Background: in a pipe crawler, intermediate gears turn beside the hull's side wall. Each needs a fixed axle, fitted from inside. Stations count outward from the wall's inner face.

- Wall: aluminium, 0 to 10 mm, with an 8 mm bore. From outside, a recess of 10.4 x 2.1 mm holds an O-ring, 7.5 x 1.5 mm, that must seal on our part.
- Bearing: 10 x 19 x 5 mm, from -5.7 to -0.7. Its inner ring must be clamped but may slide on. A 0.7 mm spacer fills the gap to the wall.
- Gear: middle of its teeth at -3.85. Worst load 750 N, sideways.
- A motor mount begins at -7.3.
- Outside, an M4 x 8 screw with a 1.5 mm washer bears on the wall.
- The axle must not turn, and no water may pass through it.
- 360 a year.

One turned piece does the work of axle, clamp and plug. Its 12.6 mm head, 1.2 mm thick, catches only the bearing's inner ring. The journal is 9.99 mm, so the ring slides on. It stops 0.1 mm short of the wall, so the screw's pull goes through ring and spacer and clamps them.

In the wall, the first 3 mm are 8.03 mm in diameter, a press fit of 0.03 mm that keeps the pin from turning. The rest is 7.98 mm: it guides the pin in before the press begins, and the O-ring seals on it. The M4 thread is tapped from this small end, 7.4 mm deep and blind, so no water passes. The screw that closes the hole also draws the pin home.

The load bends the pin at the wall with 750 x 3.85 = 2.9 N m, about 57 MPa on 8 mm. Stainless 304 bears that and resists the sewage at its outer end.

The part in CadQuery (millimetres):

```python
"""Idler pin, about z, which counts outward from the hull's centre plane: the wall's inner face is at z = 30."""

from math import radians, tan
import cadquery as cq

BODY_HALF = 40
BAY_HALF = 30
GEAR_AT = 23
IDLER_BEARING, IDLER_BEARING_AT, IDLER_SHANK, IDLER_PRESS, IDLER_LAND = (10, 19, 5), 24.3, 8, 0.03, 3  # the pin's pressed land keeps it from turning
IDLER_PIN_THREAD = 7.4
PITCH = {1.6: 0.35, 2: 0.4, 3: 0.5, 4: 0.7, 5: 0.8, 6: 1, 14: 1}
SLIDE = 0.01  # play of a bearing's other ring: only one of the two is tight


def spin(corners):
    """Revolves a half section (radius, z) about z."""
    return cq.Workplane("XZ").polyline(corners).close().revolve(360, (0, 0), (0, 1))


def tapped(top, size, depth):
    """A blind thread down from z = top, drilled two pitches deeper, with a drill's point."""
    thread, drill = size / 2, round(size - PITCH[size], 2) / 2
    bottom = top - depth - 2 * PITCH[size]
    return spin([(0, top), (thread, top), (thread, top - depth), (drill, top - depth),
                 (drill, bottom), (0, bottom - drill * tan(radians(20)))])


# its screw draws the land into the wall
journal, land, pilot = (IDLER_BEARING[0] - SLIDE) / 2, (IDLER_SHANK + IDLER_PRESS) / 2, IDLER_SHANK / 2 - 0.01
shoulder, end = BAY_HALF - 0.1, BODY_HALF - 0.3
pin = spin([
    (0, GEAR_AT + 0.1), (6.3, GEAR_AT + 0.1), (6.3, IDLER_BEARING_AT), (journal, IDLER_BEARING_AT),
    (journal, shoulder - 0.3), (journal - 0.3, shoulder), (land, shoulder), (land, BAY_HALF + IDLER_LAND),
    (pilot, BAY_HALF + IDLER_LAND + 0.3), (pilot, end - 0.4), (pilot - 0.4, end), (0, end),
])
pin = pin.cut(tapped(end, 4, IDLER_PIN_THREAD))

result = pin
```
